- Lower half of a single-use wire seal on an energy meter's cover screw. Once closed, it may be opened only by cutting it.
- Datum: the cup's mouth, depths measured inward, and its axis.
- Closing plug: a 12.9 mm disc, flush with the mouth. Four sprung legs carry barbs 13.94 mm across, whose catching faces lie 5.3 mm deep; the legs end at 7.1 mm and need 0.2 mm more to click in.
- The plug's tooth, 1.3 mm wide and 7.6 mm long, ends 6.4 mm deep. It must kink the wire by 0.5 mm, so that a pull by hand doesn't draw it out.
- Wire: two strands of 0.6 mm cross the tooth at right angles, 3 mm to either side of the axis. They leave on one side, spread to between 4 and 5.5 mm from the middle. Their twisted ends stay inside.
- Indoor use; 100,000 a year.

A cup that can't be reopened needs a square undercut, and that takes a mould with a collapsing core.

- **Ledge:** the bore is 13.3 mm at 5.3 mm depth, then opens to 14 mm. The ledge holds each barb by about 0.3 mm. Its underside is square, so that a pull on the plug doesn't wedge the barbs inward. For the same reason the cup can't be stripped off a solid core: polypropylene would stand the stretch of 0.7 / 13.3 = 5%, but without a slope to ride on, the core would tear the ledge. The core's segments have to close in by at least 0.35 mm, and clear of the anvils, which measure 9 mm across their corners; so its middle pin must be at least 9.7 mm across at the tip.
- **Floor:** inside, it lies 7.3 mm deep, which gives the plug's legs the 0.2 mm they need past their seat. It is 1.2 mm thick.
- **Anvils:** two 1 mm bars, 2.8 mm apart, carry the strands 6.5 mm below the mouth. The tooth comes down over the gap and bends both strands 0.5 mm into it.
- **Wire slots:** 2.6 x 1.2 mm, from 3.4 to 6 mm off the middle, so they take the strands wherever they spread. A slide in the mould forms them.
- **Outside:** 16 mm across and 8.5 mm high, with about 1 mm of wall beside the groove: thin enough for cutters.

The part in OpenSCAD (millimetres):

```openscad
// Seal cup. The wire comes in from -x and lies on the anvils at z = 0; its twisted ends lie in the room beyond.

$fn = 96;

SIDES = [-1, 1];
DRAFT = 1;
RIB_DRAFT = 0.5;
SEAL_D = 16;
SEAL_BORE = 14;
SEAL_FLOOR = 1.2;
SEAL_DEPTH = 6.5;
SEAL_LIP = 0.35;
SEAL_LIP_Z = 1.2;
SEAL_LIP_DRAFT = 5;
SEAL_ANVIL = 0.8;
SEAL_STRAND = 3;
eps = 0.01;

// A drafted pad, rooted eps below z0.
module pad(x0, x1, y0, y1, z0, z1, taper = DRAFT) {
    h = z1 - z0 + eps;
    root = eps * tan(taper);
    size = [abs(x1 - x0) + 2 * root, abs(y1 - y0) + 2 * root];
    inset = 2 * h * tan(taper);
    translate([(x0 + x1) / 2, (y0 + y1) / 2, z0 - eps])
        linear_extrude(height = h, scale = [1 - inset / size[0], 1 - inset / size[1]])
            square(size, center = true);
}

// The drafted cup, with its bore undercut below the lip.
module shell() {
    bottom = -SEAL_ANVIL - SEAL_FLOOR;
    r = SEAL_D / 2;
    bore = SEAL_BORE / 2;
    lip = bore - SEAL_LIP;
    rotate_extrude()
        polygon([
            [0, bottom],
            [r - (SEAL_DEPTH - bottom) * tan(RIB_DRAFT), bottom],
            [r, SEAL_DEPTH],
            [lip + (SEAL_DEPTH - SEAL_LIP_Z) * tan(RIB_DRAFT), SEAL_DEPTH],
            [lip, SEAL_LIP_Z],
            [bore, SEAL_LIP_Z],
            [bore - (SEAL_LIP_Z + SEAL_ANVIL) * tan(SEAL_LIP_DRAFT), -SEAL_ANVIL],
            [0, -SEAL_ANVIL]
        ]);
}

module slot_overall(length, width) {
    hull()
        for (s = SIDES)
            translate([s * (length - width) / 2, 0])
                circle(d = width);
}

module seal_wire_slots() {
    translate([-3 - 2 * SEAL_D, 0, 0])
        rotate([90, 0, 90])
            linear_extrude(height = 2 * SEAL_D)
                for (s = SIDES)
                    translate([s * 9.4 / 2, 0])
                        slot_overall(2.6, 1.2);
}

difference() {
    union() {
        shell();
        for (s = SIDES)
            pad(s * 1.4, s * 2.4, -SEAL_STRAND - 0.8, SEAL_STRAND + 0.8, -SEAL_ANVIL, 0);
    }
    seal_wire_slots();
}
```
